A resin-filled converter case needs a cover on the end where its three power terminals come out. The terminals are fixed in a plastic block that is already soldered in place, so the cover goes on over them. Sizes in mm, x from mid-width, z from the mounting wall.
- Case end: outer walls at x ±50.5, roof top at z 57.5, mounting flanges up to z 3. The cover must not block the fins above the roof.
- M3 screws at x ±47, z 53.5 and z 7; the lower pair may sit 0.5 off sideways.
- Block: a collar 76 x 10, corner radius 2, centred at z 27, passes through. Its flange, 86 wide and z 12 to 43, lies behind.
- Block screws, 3.5 thick, at x 0, z 39 and x ±26, z 17.
- The block may sit up to 0.45 out of place.
- Cables pull the block outward with 190 N, or tip it with 2.7 N·m.
- 6,000 a year.

At 6,000 a year a flat blank, pierced and cut in one die, is the natural choice. The sheet is 5052-H32, 1.5 mm thick, 101 mm wide and 54.3 high. It starts at z 3.2, just clear of the flanges, and ends level with the roof, so air still reaches the fins.

The block is soldered to a board and must not be forced. Its window is 77 x 11 mm and its screw holes are 4.5, which gives 0.5 of play all round against 0.45 of error. The upper corner holes are round, 3.4 mm, and locate the plate. The lower ones are slots 4 mm long for the spread of the case's legs, and keep 1.5 mm to the edge, one sheet thickness.

The pull reaches the plate through the flange, whose corners lie about 8 and 12 mm from the corner screws, so thin sheet has little to bridge. Tipping is to be tested.

The part in build123d (millimetres):

```python
"""Terminal plate, drawn flat: y is the brief's z, from the mounting wall, and the sheet rises along z from the face that lies on the case."""

from build123d import *

WALL_X, ROOF_Z = 50.5, 57.5
PORT_X, PORT_HIGH, PORT_LOW = 47, 53.5, 7
PORTS = [(x, z) for z in (PORT_HIGH, PORT_LOW) for x in (-PORT_X, PORT_X)]
SHEET = 1.5
PLATE_Z, PLATE_R, M3_CLEAR = 3.2, 2, 3.4
PORT_SLOT = 4  # the lower holes are slots, for the spread of the channel's legs
BAR_W = 18
BAR_PITCH = 26
BAR_T = 4
BAR_Z = 25
BAR_MID = BAR_Z + BAR_T / 2
INS_WALL = 3
COLLAR_W, COLLAR_H, COLLAR_R = 2 * BAR_PITCH + BAR_W + 2 * INS_WALL, BAR_T + 2 * INS_WALL, 2
INS_PLAY = 0.5  # window and screw holes let the plate come on without forcing the soldered bars
WINDOW = (COLLAR_W + 2 * INS_PLAY, COLLAR_H + 2 * INS_PLAY)
BOSS_RISE = 12
BOSS_DROP = 10
BOSS_SCREW = 3.5
BOSSES = [(0, BOSS_RISE), (-BAR_PITCH, -BOSS_DROP), (BAR_PITCH, -BOSS_DROP)]
BOSS_CLEAR = BOSS_SCREW + 2 * INS_PLAY


def make_end_plate():
    with BuildPart() as plate:
        with BuildSketch():
            with Locations((0, PLATE_Z)):
                RectangleRounded(2 * WALL_X, ROOF_Z - PLATE_Z, PLATE_R, align=(Align.CENTER, Align.MIN))
            with Locations(*PORTS[:2]):
                Circle(M3_CLEAR / 2, mode=Mode.SUBTRACT)
            with Locations(*PORTS[2:]):
                SlotOverall(PORT_SLOT, M3_CLEAR, mode=Mode.SUBTRACT)
        extrude(amount=SHEET)
    return plate.part


blank = make_end_plate()
with BuildPart() as plate:
    add(blank)
    with BuildSketch(), Locations((0, BAR_MID)):
        RectangleRounded(*WINDOW, COLLAR_R + INS_PLAY)
        with Locations(*BOSSES):
            Circle(BOSS_CLEAR / 2)
    extrude(amount=SHEET, mode=Mode.SUBTRACT)

result = plate.part
```
